A cable tray runs along the outside of a gantry frame, two metres up, and rests on three short arms. Design the arm.

- It stands out square from a beam's side face. The beam has a horizontal slot there: mouth 8.2, lip 4.5 thick, chamber 20 wide and 12.25 deep. A 5 mm key reaches the slot from behind through the beam.
- The tray's underside lies 20 above the slot's centre line. The tray reaches 83 from the beam.
- One M5 screw from above holds the tray, 14 from the beam's face. Its place along the arm should be adjustable.
- People pass in the aisle, so the outer end is closed by a push-in cap, 40 square, with a barbed peg for a 6.8 hole, 10 deep.
- Worst load: 15 N, the whole tray and chain on one arm, 54 from the beam.
- The arm may reach up to 150 out. Thirty a year.

Half of a 40 mm profile is 20, so a piece of 40 x 40 slotted profile, centred on the beam's slot, brings its top exactly to the tray's underside. The slot in its upper face takes an M5 nut at any distance from the beam, which gives the adjustment without a drilled hole.

I saw it 100 long from 6063-T6. That supports the tray over its full 83 and leaves 17 beyond.

Only the inner end is tapped, M8 and 24 deep in the core. A button-head screw there hooks behind the beam's lip, and the key tightens it from behind. The load turns the joint with 15 x 54 = 810 N mm, or 0.8 N m, which one M8 screw and a 40 mm square end face hold easily.

The outer end keeps its plain 6.8 core, which is what the cap's peg needs.

CAD program (CadQuery, mm):

```python
"""Tray arm."""

import cadquery as cq

CELL = 40
SLOT_MOUTH, SLOT_LIP, SLOT_WIDTH, SLOT_DEPTH, SLOT_FLOOR = 8.2, 4.5, 20, 12.25, 11.5
CORE = 6.8
CORE_THREAD = 24
PROFILE_WALL = 2
ARM_LENGTH = 100

half = CELL / 2
length = ARM_LENGTH

side = [
    (SLOT_MOUTH / 2, half + 1),
    (SLOT_MOUTH / 2, half - SLOT_LIP),
    (SLOT_WIDTH / 2, half - SLOT_LIP),
    (SLOT_WIDTH / 2, half + (SLOT_WIDTH - SLOT_FLOOR) / 2 - SLOT_DEPTH),
    (SLOT_FLOOR / 2, half - SLOT_DEPTH),
]
slot = (
    cq.Workplane("XY")
    .polyline(side[::-1] + [(-x, y) for x, y in side])
    .close()
    .extrude(length / 2, both=True)
)

void = half - SLOT_WIDTH / 2 - PROFILE_WALL
spacing = CELL - void - PROFILE_WALL
voids = (
    cq.Workplane("XY")
    .rarray(spacing, spacing, 2, 2)
    .rect(void - PROFILE_WALL, void - PROFILE_WALL)
    .extrude(length / 2, both=True)
    .edges("|Z")
    .fillet(2)
)

part = cq.Workplane("XY").box(CELL, CELL, length).edges("|Z").fillet(4).cut(voids)
for angle in (0, 90, 180, 270):
    part = part.cut(slot.rotate((0, 0, 0), (0, 0, 1), angle))

result = (
    part.faces("<Z")
    .workplane(origin=(0, 0, -length / 2))
    .cboreHole(CORE, 8, CORE_THREAD)
)
```
